When a small robot lies on its back, a loose 12 mm polyamide ball carries its upper end and must roll in any direction under about 2 N, at up to 0.75 m/s. The part wanted backs that ball from inside a 2.5 mm shell wall. Taking the shell's outer face above the ball as datum, the ball's centre lies 2.5 deep; the wall has a 13 mm hole for it, two locating holes, 2.4 wide outside and 2.3 inside, at (7.3, 5.6) and (-7.3, -5.6), and two openings at (±12, 0), through which 2.2 mm thread-forming screws come from an outer retainer, their heads seated 1.1 deep and their tips 7.6. The retainer is sunk 0.7 into the wall's outer face and covers the locating holes. There is room to 20 deep, and 20,000 are needed a year.

The ball slides in its seat whenever it rolls, so the socket is moulded in acetal, which runs dry against polyamide with little friction. The seat is part of a sphere with 0.15 of play all round, in a cup 1.5 thick that ends about 10 mm deep. The load pushes the ball into this cup, and the retainer only keeps it from falling out.

A plate of 33 x 17 with round ends, 1.5 thick, bears on the inside of the shell. Two bosses under it take the retainer's screws, which clamp the wall between the two pieces, so the shell needs no bosses of its own. Two pegs of 2.2 mm with chamfered tips stand up in the locating holes. They hold the socket in place while the shell is laid over it, before any screw is in. They stand on a diagonal, clear of the screws. Ball seat and pegs lie on the same side of the mould.

CAD program (build123d, mm):

```python
"""Ball socket."""

import math
from build123d import *

DRAFT = 1
SCREW_L = 6.5
PILOT = 1.7
BOSS_D = 4.8
SHELL_WALL = 2.5
BALL_D = 12
BALL_SUNK = 2.5
BALL_PLAY = 0.15
BALL_SCREWS = [(-12, 0), (12, 0)]
BALL_PLATE = (33, 17)
BALL_WALL = 1.5
RETAINER_SUNK = 0.7
RETAINER_SCREW_Z = -1.1
BALL_PEGS, BALL_PEG_D = [(-7.3, -5.6), (7.3, 5.6)], 2.2
UP = (Align.CENTER, Align.CENTER, Align.MIN)


def slope(length, angle=DRAFT):
    return abs(length) * math.tan(math.radians(angle))


def cone(d, root, tip, draft=DRAFT, mode=Mode.ADD):
    """A round boss from height root to tip, where it is d across; it widens toward the root by its draft."""
    radii = [d / 2 + slope(tip - root, draft), d / 2][:: 1 if tip > root else -1]
    with Locations((0, 0, min(root, tip))):
        if draft:
            Cone(*radii, abs(tip - root), align=UP, mode=mode)
        else:
            Cylinder(d / 2, abs(tip - root), align=UP, mode=mode)


def bore(d, mouth, floor, draft=0, lead=0):
    """A cored hole, d across at its floor, with a lead-in chamfer at its mouth."""
    cone(d, mouth, floor, draft, Mode.SUBTRACT)
    if lead:
        cone(d, mouth, mouth + math.copysign(lead, floor - mouth), 45, Mode.SUBTRACT)


# Z = 0 on the shell's back
seat = BALL_D / 2 + BALL_PLAY
with BuildPart() as socket:
    with Locations((0, 0, -BALL_SUNK)):
        Sphere(seat + BALL_WALL)
    split(bisect_by=Plane.XY.offset(-SHELL_WALL), keep=Keep.BOTTOM)
    with BuildSketch(Plane.XY.offset(-SHELL_WALL)):
        SlotOverall(*BALL_PLATE)
    extrude(amount=-BALL_WALL)
    with Locations(*BALL_SCREWS):
        cone(BOSS_D, -SHELL_WALL, RETAINER_SCREW_Z - SCREW_L - 0.5)
        bore(PILOT, -SHELL_WALL, RETAINER_SCREW_Z - SCREW_L - 0.5, lead=0.3)
    with Locations(*BALL_PEGS):  # the back shell is laid over these
        cone(BALL_PEG_D, -SHELL_WALL, -RETAINER_SUNK - 0.6, 0)
        cone(BALL_PEG_D - 0.8, -RETAINER_SUNK - 0.6, -RETAINER_SUNK - 0.2, 45)
    with Locations((0, 0, -BALL_SUNK)):
        Sphere(seat, mode=Mode.SUBTRACT)

result = socket.part
```
